We need a removable cover for the back of a drive box, to keep dust and fingers out. The box's rear is 205 mm wide and 250 mm high, with a solid rim all round. A deck's edge, flush with the rim, crosses it from 109 to 119 mm up; the larger opening lies above that and is 193 × 119 mm.

From the middle of the bottom edge, M3 threads 8 mm deep lie at x ±81, at 5 and 244 mm up. Inside, the drives' fixed brackets can stand as near as 0.7 mm to the rim's plane. A hand pressing with 50 N in the middle of that opening must not push the cover onto them. The room is a clean room, and the cover comes off for service. Sixty a year.

Stiffness sets the thickness. On its rim, a 1.9 mm aluminium sheet has a plate stiffness of 70,000 × 1.9³/10.9 = 44,000 N mm. Pressed with 50 N in the middle of the larger opening it gives 0.0157 × 50 × 119²/44,000 = 0.25 mm, well inside the 0.7 mm to the brackets; a 1.2 mm sheet would give 1 mm and touch them.

So I use 5052-H32 and leave the sheet flat. Folded edges would add stiffness, but also a second operation, and the box's rim already supports all four sides. The outline matches the box, 205 × 250 mm, and hides the edges of its plates. Four 3.4 mm holes take M3 screws, with 0.4 mm of play for the positions of the threads in two separate plates. Outline and holes come from one laser cut.

CAD program (CadQuery, mm):

```python
"""Rear cover."""

import cadquery as cq

CLEAR = {3: 3.4, 4: 4.5, 5: 5.5, 6: 6.6, 8: 9.0}
BOX_W = 205
BOX_H = 250
TOP_T = 12
BOTTOM_T = 10
COVER_T = 1.9
EDGE_ROWS = (BOTTOM_T / 2, BOX_H - TOP_T / 2)
COVER_SCREW_X = (-81, 81)
COVER_SCREWS = [(x, z) for z in EDGE_ROWS for x in COVER_SCREW_X]

cover = (
    cq.Workplane("XY")
    .box(BOX_W, BOX_H, COVER_T, centered=(True, False, False))
    .pushPoints(COVER_SCREWS)
    .circle(CLEAR[3] / 2)
    .cutThruAll()
)

result = cover
```
